The undriven side of a gimbal camera needs a removable support arm, fitted once the camera is in place. From the crossing of pitch axis (x) and roll axis (y, rearward), it bolts to the gimbal's fork at the plane x = −14.5, where the fork has pilot holes for 1.7 mm screws at y = 36, z = ±7.6, a 2.8 mm hole at y = 31, z = −7.6 and a slot 2.8 mm wide and 3.4 mm high at y = 31, z = 7.6, all open for at least 2.3 mm. A bearing of 8 mm outside diameter and 2.5 mm width sits on the pitch axis from x = −26 to −23.5, the camera's side drum begins at x = −22.2, and the camera sweeps a 26 mm radius. A brass weight, 21 mm across and 4.8 mm thick, with an 8 mm bore and a 4 mm gap from the bore to its rim, and a 1.3 mm camera lead from the fork, which passes through that gap, must also find room around that axis; the bearing carries about 1 N, and 100 arms are wanted a year.

Load is slight; alignment and the lead's path matter. I print the arm from PA12 powder, which forms the hollow arm and pod together. The 8 mm bearing seat is then reamed in a jig, because a printed bore isn't true enough for a bearing. The seat is open right through, so a reamer can pass. A bore printed at the finished 8 mm would leave the reamer nothing sure to cut, so the program draws it for the print, at 7.6 mm: even if it comes out 0.3 mm too wide, 0.1 mm is left to ream.

The pod is 25.5 mm in diameter. Its web is 3.7 mm thick around the 2.5 mm bearing. Behind the web, a 21.4 mm room takes the brass weight and the lead, and a recess takes a 23 mm cap. A window at the rear brings the lead in from the arm's duct; the weight is set with its gap toward this window.

Two 2.5 mm pegs, 1.8 mm long, locate the arm on the fork before the screws go in. The screws grip 2.5 mm of material, and 3.8 mm holes from the outer side let heads and driver reach them with the camera mounted. Shallow flutes mark the shoulder.

CAD program (CadQuery, mm):

```python
"""Idler arm."""

import math
import cadquery as cq

SHELL = 1.5
PITCH_FACE = 29
FORK_OUTER, FORK_INNER = [(32, 0), (32, 23), (20, 40)], [(19, 27.5), (24.5, 20), (24.5, 0)]
FORK_HEIGHTS, FORK_DUCT, FORK_SPLIT = [(0, 9), (16, 9), (36, 12), (40, 12)], 9, -14.5
FORK_FLUTES, FORK_FLUTE, FORK_FLUTE_AT = 4, (10, 0.8, 0.4), (23.4, 28.2)  # on top of each shoulder
FORK_SCREWS, FORK_PEGS, FORK_GRIP = [(36, -7.6), (36, 7.6)], [(31, -7.6), (31, 7.6)], 2.5  # y, z
DRUM_D = 25.5
SEAM = (6.2, 6.8)
DRUM_ROOM_D = 21.4
CAP_D = 23
CAP_T = 1
BEARING_85 = (5, 8, 2.5)
REAM_STOCK = 0.4  # on the diameter of the printed bearing seat, which is then reamed to 8 mm
IDLER_BEARING_Z = 3
IDLER_FLOOR = IDLER_BEARING_Z - 0.5
POD_BACK = -4


def posts(d, x0, x1, at=((0, 0),)):
    """Round posts along x, at points of (y, z)."""
    return cq.Workplane("YZ", origin=(x0, 0, 0)).pushPoints(list(at)).circle(d / 2).extrude(x1 - x0)


def idler_post(d, z0, z1):
    """A round post on the idler joint's axis, with heights from the joint's face."""
    return posts(d, z0 - PITCH_FACE, z1 - PITCH_FACE)


def half_fork():
    """The idler's half of the fork, up to the middle of the roll drum."""
    plan = (
        [(-x, y) for x, y in FORK_OUTER]
        + [(0, FORK_OUTER[-1][1]), (0, FORK_INNER[0][1])]
        + [(-x, y) for x, y in FORK_INNER]
    )
    side = FORK_HEIGHTS + [(y, -z) for y, z in reversed(FORK_HEIGHTS)]
    fork = (
        cq.Workplane("XY").polyline(plan).close().extrude(DRUM_D / 2, both=True)
        .intersect(cq.Workplane("YZ").polyline(side).close().extrude(PITCH_FACE + 5, both=True))
        .faces("#Z and (not <Y) and (not >X)").edges("not |Z").chamfer(1)
    )

    (y0, z0), (y1, z1) = FORK_HEIGHTS[1:3]
    slant = math.degrees(math.atan2(FORK_OUTER[2][1] - FORK_OUTER[1][1], FORK_OUTER[2][0] - FORK_OUTER[1][0]))
    flutes = (
        cq.Workplane(cq.Plane((0, y0, z0), (1, 0, 0), (0, z0 - z1, y1 - y0)))
        .transformed(offset=(-FORK_FLUTE_AT[0], FORK_FLUTE_AT[1] - y0, 0), rotate=(0, 0, -slant))
        .rarray(1, 2 * FORK_FLUTE[1], 1, FORK_FLUTES)
        .slot2D(*FORK_FLUTE[:2])
        .extrude(-FORK_FLUTE[2])
    )
    duct = (
        cq.Workplane("XY").polyline(plan).close()
        .offset2D(-1.3, "intersection")
        .extrude(FORK_DUCT / 2, both=True)
    )
    return fork.cut(flutes).cut(duct)


beyond_split = cq.Workplane("YZ", origin=(FORK_SPLIT, 0, 0)).rect(100, 100).extrude(20)
drum = idler_post(DRUM_D, POD_BACK, SEAM[0]).faces("|X").edges().chamfer(0.4)
lead_way = (
    cq.Workplane("YZ", origin=(-PITCH_FACE - SHELL, 0, 0))
    .center(DRUM_D / 2, 0)
    .rect(DRUM_D / 4, 4)
    .extrude(IDLER_FLOOR + SHELL)
)

result = (
    half_fork()
    .cut(beyond_split)
    .union(drum)
    # The room in the drum's outer end, with a recess for the cap that closes it
    .cut(idler_post(DRUM_ROOM_D, POD_BACK, IDLER_FLOOR))
    .cut(idler_post(CAP_D, POD_BACK - CAP_T, POD_BACK + CAP_T))
    .cut(idler_post(BEARING_85[1] - REAM_STOCK, 0, SEAM[0]))
    .cut(lead_way)
    .cut(posts(2.1, FORK_SPLIT - FORK_GRIP, FORK_SPLIT, FORK_SCREWS))
    .cut(posts(3.8, -PITCH_FACE, FORK_SPLIT - FORK_GRIP, FORK_SCREWS))
    .union(posts(2.5, FORK_SPLIT, FORK_SPLIT + 1.8, FORK_PEGS))
)
```
